We need the nose cover of a motorcycle-shaped flying toy, 200,000 a year. Datum: floor z = 0, middle plane, x toward the tail from midway between the wheels.

The body's nose under it is a U in plan, on sloping levels. From the tip (x, z) to the half width (out, z) that each would reach at x = -19: (-51.3, 44.7) to (13.2, 42.8); (-50.0, 47.0) to (12.9, 48.0); (-47.6, 49.7) to (11.8, 53.1); (-42.9, 53.2) to (9.4, 58.4). A windscreen rises from its top. Its foot overhangs the nose all round, with its underside on a slope from (x, z) (-45.5, 52.7) to (-26, 57.0).

On each side a lamp bezel stands 0.83 mm proud. Its side-view corners, before rounding to a radius of 0.42 mm, are (-48.9, 48.1), (-45, 49.1), (-39, 49.7), (-32.5, 49.9), (-35.8, 45.6), (-41, 45.9), (-46, 46.9). It must stay visible.

Behind the nose, 8.2 mm out and beyond, the body is open from x = -26.3 to -22.5 and z 52.1 to 56.9. The rider's hands begin at x = -29, z 48. The front wheel takes the knocks, so only handling loads remain. Mass counts.

The cover has to hold on a smooth U-shaped nose without showing a fastener. I make it a U-shaped band, open at the top for the windscreen and open below and behind. It is injection moulded in PP, which springs well and is light. The wall is 0.9 mm and lies 0.08 mm off the nose.

Each side has an opening that fits round the lamp bezel with 0.08 mm of play, so the bezels locate the cover. At the rear upper corners a hook stands 0.7 mm inward and catches behind the nose's edge at x = -26.3, overlapping it by about 0.6 mm. The cover slides on from the front, rising 0.22 mm per mm along the windscreen's underside, and its free rear ends spring outward over bezels and edge.

The rear edge slants forward as it goes down, which keeps it clear of the rider's hands. The lamp openings face sideways, across an upward draw, so the mould needs a slide on each side.

The model, in FreeCAD:

```python
"""Fairing."""

import math

import FreeCAD as App
import Part
from FreeCAD import Vector

COVER = 0.9  # wall of the fairing
DRAFT = 1.5
GAP = 0.08  # between a cover and what it lies on
PAST = 1.0  # how far a half's forms run past the middle plane before they are trimmed
LEAN_OF_DRAFT = math.tan(math.radians(DRAFT))
NOSE = [(-52.5, 44.8, -0.06, 14.2, 1.25, 1.03), (-51.4, 47, 0.03, 13.9, 1.4, 1.06), (-49.3, 49.5, 0.12, 13.0, 1.72, 1.22), (-45.5, 52.6, 0.22, 10.9, 2.7, 1.55)]
NOSE_END = -19
NOSE_REAR = [(-34.2, 42.4), (-29.8, 50.2), (-27, 52.4), (-22.4, 53.1), (-26.4, 59.4)]
NOSE_CREASE = [(-39, 51.2), (-34, 52.1), (-29, 53.3), (-23, 54.9)]
HOOK_X = -26.3
HOOK_Z = (51.9, 58)
HOOK = 0.7
LAMP, LAMP_CORNER = [(-49.2, 48.1), (-45, 49.2), (-39, 49.8), (-32.3, 50), (-35.8, 45.5), (-41, 45.8), (-46, 46.8)], 0.5


def at(x, out, z):
    return Vector(x, -out, z)


def polygon(points):
    """A closed wire of straight lines."""
    return Part.Wire([Part.makeLine(a, b) for a, b in zip(points, points[1:] + points[:1])])


def loft(wires, ruled=False):
    return Part.makeLoft(wires, True, ruled, False, 8)


def grown(points, by):
    """A polygon with every side moved outward."""
    corners = [Vector(x, y, 0) for x, y in points]
    way = math.copysign(1, sum(a.cross(b).z for a, b in zip(corners, corners[1:] + corners[:1])))
    normals = [(b - a).normalize().cross(Vector(0, 0, way)) for a, b in zip(corners, corners[1:] + corners[:1])]
    moved = [p + (m + n) * (by / (1 + m.dot(n))) for p, m, n in zip(corners, normals[-1:] + normals, normals)]
    return [(p.x, p.y) for p in moved]


def outline(points, smooth, out):
    """A side outline with rounded corners, so far to the left of the middle."""
    corners = [at(x, out, z) for x, z in points]
    arcs = []
    for before, p, after in zip(corners[-1:] + corners, corners, corners[1:] + corners[:1]):
        a = (before - p).normalize()
        b = (after - p).normalize()
        half = a.getAngle(b) / 2
        reach = smooth / math.tan(half)
        middle = p + (a + b).normalize() * (smooth / math.sin(half) - smooth)
        arcs.append((p + a * reach, middle, p + b * reach))
    edges = []
    for arc, following in zip(arcs, arcs[1:] + arcs[:1]):
        edges.append(Part.Arc(*arc).toShape())
        edges.append(Part.makeLine(arc[2], following[0]))
    return Part.Face(Part.Wire(edges))


def plinth(points, start, end):
    """A side outline drawn out with draft: it has its size at the start and narrows toward the end."""
    loss = abs(end - start) * LEAN_OF_DRAFT * 0.7
    return loft([polygon([at(x, out, z) for x, z in grown(points, by)]) for out, by in ((start, 0), (end, -loss))], ruled=True)


def below(shape, plane, inset=0.0):
    """What lies behind a plane, whose normal points outward."""
    box = Part.makeBox(400, 400, 200, Vector(-200, -200, -inset))
    return shape.cut(box.transformed(plane.toMatrix()))


def slope(a, b, outward, lean):
    """The plane on a line of the side view, with draft."""
    normal = Vector(b[1] - a[1], 0, a[0] - b[0]).normalize()
    normal = normal * math.copysign(1, normal.dot(Vector(outward[0], 0, outward[1])))
    normal = normal + Vector(0, -math.tan(math.radians(lean)), 0)
    return App.Placement(at(a[0], 0, a[1]), App.Rotation(Vector(0, 0, 1), normal))


def block(x, y, z):
    """A box between two values on each axis."""
    return Part.makeBox(x[1] - x[0], y[1] - y[0], z[1] - z[0], Vector(x[0], y[0], z[0]))


def crease(form, line, width, rise):
    """A low ridge on a form along a line of the side view; it fades out toward its first point."""
    def on(x, z, proud):
        inside = Part.makeLine(at(x, 30, z), at(x, 0, z)).common(form)
        return Vector(x, min(v.Y for v in inside.Vertexes) - proud, z)

    return loft([polygon([on(x, z - width, -0.15), on(x, z, rise if k else -0.05), on(x, z + width, -0.15)]) for k, (x, z) in enumerate(line)])


RIGHT_OF_MIDDLE = block((-80, 80), (0, 30), (-10, 100))


def nose_plane(level):
    x, z, rise = NOSE[level][:3]
    return slope((x, z), (x + 10, z + 10 * rise), (0, 1 if level else -1), DRAFT if level == 0 else 0)


def nose_form(inset):
    """The fairing's form, run on a little above and below its edges."""
    def beyond(a, b, f):
        return tuple(u + (u - v) * f for u, v in zip(a, b))

    wires = []
    for x, z, rise, half, at_tip, at_side in (beyond(NOSE[0], NOSE[1], 0.5), *NOSE[1:-1], beyond(NOSE[-1], NOSE[-2], 0.15 + 0.18 * inset)):
        tip, half = x + inset * at_tip, half - inset * at_side
        poles = [at(u, out, z + rise * (u - x)) for u, out in ((tip - 0.15, -PAST), (tip + 0.9, 0.52 * half), (tip + 0.38 * (NOSE_END - tip), 0.98 * half), (NOSE_END, half), (NOSE_END, -PAST))]
        curve = Part.BezierCurve()
        curve.setPoles(poles[:4])
        wires.append(Part.Wire([curve.toShape(), Part.makeLine(poles[3], poles[4]), Part.makeLine(poles[4], poles[0])]))
    return loft(wires)


def behind_nose():
    """All that lies behind the fairing's rear edge."""
    return plinth([(NOSE_REAR[0][0] - 2, 39), *NOSE_REAR[1:], (-26.4, 66), (-10, 66), (-10, 39)], 16, -2)


def throat(inset, drop):
    """The section of the nose so far under the screen, drawn straight up."""
    form = below(nose_form(inset + 0.04), nose_plane(-1), drop)
    faces = [f for f in form.Faces if isinstance(f.Surface, Part.Plane)]
    return max(faces, key=lambda f: f.CenterOfMass.z).extrude(Vector(0, 0, drop + 1.15))


form = nose_form(0)
fairing = below(below(form, nose_plane(0)), nose_plane(-1))
fairing = fairing.fuse(crease(form, NOSE_CREASE, 1.3, 0.22))
hook = block((HOOK_X + GAP, HOOK_X + 6), (-25, 2), HOOK_Z).cut(nose_form(COVER + HOOK))
fairing = fairing.cut(nose_form(COVER).fuse(throat(COVER, 0.75)).cut(hook))
fairing = fairing.cut(behind_nose())
fairing = fairing.cut(outline(LAMP, LAMP_CORNER, -2).extrude(Vector(0, -27, 0)))
fairing = fairing.cut(RIGHT_OF_MIDDLE)
fairing = fairing.fuse(fairing.mirror(Vector(0, 0, 0), Vector(0, 1, 0))).removeSplitter()

result = fairing
Part.show(result)
```
